Each contact of a crimp-on network plug joins one insulated wire to a jack's spring, which slides along the contact's top edge for 750 matings at 1.5 A. From that edge's final position, a plastic slot 0.35 mm wide offers a throat 1.56 mm long, and on each side of it a stop face 0.79 mm long, its ends rounded 0.25 mm, at 0.60 mm down. Beyond these, end pockets reach 1.31 mm down and 3.86 mm overall. The wire lies along the slot in a 1.04 mm channel centred 3.52 mm down, with copper of 0.40 to 0.51 mm; the slot opens to 0.37 mm from its mid-plane, on one side at the middle and on the other 0.6 mm to either end. A hand tool drives the contact down 1.15 mm, once; until then it must stay put, clear of the channel. We need 160 million a year.

One stroke must pierce insulation and leave a lasting joint, so the contact is a flat plate with prongs, cut from 0.35 mm phosphor bronze strip. At 160 million a year that means a progressive die and reel-to-reel plating, with thick gold only on the contact edge.

Three prongs, 0.6 mm apart, are coined to 0.08 mm at their points and set to alternate sides. The points stand 0.52 mm apart, so they pass 0.51 mm copper, and their bevels then close on it. They reach 3.9 mm down, past the copper's centre; before the stroke they are 0.25 mm above the channel.

The stem is 1.5 mm wide. A barb on each edge bites 0.15 mm into the throat's end, sloped to slide down and square against coming back. Arches beside the stem, their crowns 0.6 mm below the contact edge, land on the stop faces. The gaps between prongs are 0.3 mm, narrower than the strip is thick, so the die's punches there are delicate.

CAD program (OpenSCAD, mm):

```openscad
// Blade.

$fn = 96;

BLADE_W = 3.8;
BLADE_H = 3.9;
BLADE_T = 0.35;
CORNER_W = 0.45;
CORNER_H = 0.45;
STEP_W = 0.08;
HEAD_H = 1.25;
BLADE_R = 0.2;
PRONG_PITCH = 0.6;
PRONG_GAP = 0.3;
PRONG_L = 1.0;
POINT_L = 0.45;
ARCH_W = 0.85;
ARCH_H = 0.6;
ARCH_R = 0.25;
// on the solid stem, above the prongs' roots
BARB_H = 2.6;
BARB_L = 0.3;
BARB_BITE = 0.15;
BARB_R = 0.1;
SLOT_PLAY = 0.03;
// the points stand 0.52 apart, to either side of 24 AWG copper (0.51)
POINT_T = 0.08;
POINT_GAP = 0.52;
PRONGS = [[-PRONG_PITCH, 1], [0, -1], [PRONG_PITCH, 1]];
PRONG_W = PRONG_PITCH - PRONG_GAP;
STEM_W = 3 * PRONG_PITCH - PRONG_GAP;

root = PRONG_L - BLADE_H;
eps = 0.01;

// Corners [x, y, radius] round the blade: its top with the contact edge, and its underside with arches, barbs and points.
function blade_outline() =
    let (
        half = BLADE_W / 2,
        stem = STEM_W / 2,
        top = [
            [half - STEP_W - CORNER_W, 0, BLADE_R],
            [half - STEP_W, -CORNER_H, 0],
            [half, -CORNER_H - STEP_W / 2, 0]
        ],
        under = [
            [half, -HEAD_H, 0],
            [stem + ARCH_W, -HEAD_H, 0],
            [stem + ARCH_W, -ARCH_H, ARCH_R],
            [stem, -ARCH_H, ARCH_R],
            [stem, -BARB_H, BARB_R],
            [stem + SLOT_PLAY + BARB_BITE, -BARB_H, 0],
            [stem, -BARB_H - BARB_L, 0],
            [stem, POINT_L - BLADE_H, 0],
            [PRONG_PITCH, -BLADE_H, 0],
            [PRONG_PITCH / 2, POINT_L * PRONG_PITCH / PRONG_W - BLADE_H, 0]
        ],
        side = concat(top, under)
    )
    concat(
        side,
        [[0, -BLADE_H, 0]],
        [for (i = [len(side) - 1:-1:0]) [-side[i][0], side[i][1], side[i][2]]]
    );

// The upper face of a prong at its point.
function point_z(side) = (BLADE_T + POINT_T + side * (POINT_GAP + POINT_T)) / 2;

function xy(p) = [p[0], p[1]];
function unit(v) = v / norm(v);

// Points of the arc with radius r that rounds corner c between its neighbours a and b.
function fillet(a, c, b, r) =
    let (
        u = unit(a - c),
        v = unit(b - c),
        half = acos(u * v) / 2,
        centre = c + unit(u + v) * r / sin(half),
        from = unit(c + u * r / tan(half) - centre),
        to = unit(c + v * r / tan(half) - centre),
        sweep = 180 - 2 * half,
        steps = $fn / 4
    )
    [for (i = [0:steps])
        centre + r * (from * sin(sweep * (1 - i / steps)) + to * sin(sweep * i / steps)) / sin(sweep)];

module rounded_polygon(corners) {
    n = len(corners);
    polygon([
        for (i = [0:n - 1])
            let (c = corners[i])
            each c[2] > 0
                ? fillet(xy(corners[(i + n - 1) % n]), xy(c), xy(corners[(i + 1) % n]), c[2])
                : [xy(c)]
    ]);
}

module prong(side) {
    run = 1 + eps;  // the bevel runs on a little past the point
    rotate([90, 0, 90])
        linear_extrude(PRONG_PITCH, center = true)
            polygon([
                [root - run * PRONG_L, run * (point_z(side) - POINT_T)],
                [root, 0],
                [root + eps, 0],
                [root + eps, BLADE_T],
                [root, BLADE_T],
                [root - run * PRONG_L, BLADE_T + run * (point_z(side) - BLADE_T)]
            ]);
}

module blade() {
    translate([-BLADE_W / 2 - eps, root, 0])
        cube([BLADE_W + 2 * eps, -root + eps, BLADE_T]);
    // each is coined to a bevel and set aside, so that the copper wedges between them
    for (p = PRONGS)
        translate([p[0], 0, 0])
            prong(p[1]);
}

module slots() {
    for (x = [-PRONG_PITCH / 2, PRONG_PITCH / 2])
        hull()
            for (end = [-1, 1])
                translate([x, -BLADE_H + end * (PRONG_L - PRONG_GAP / 2)])
                    circle(d = PRONG_GAP);
}

module plate() {
    linear_extrude(4 * BLADE_T, center = true)
        difference() {
            rounded_polygon(blade_outline());
            slots();
        }
}

intersection() {
    blade();
    plate();
}
```
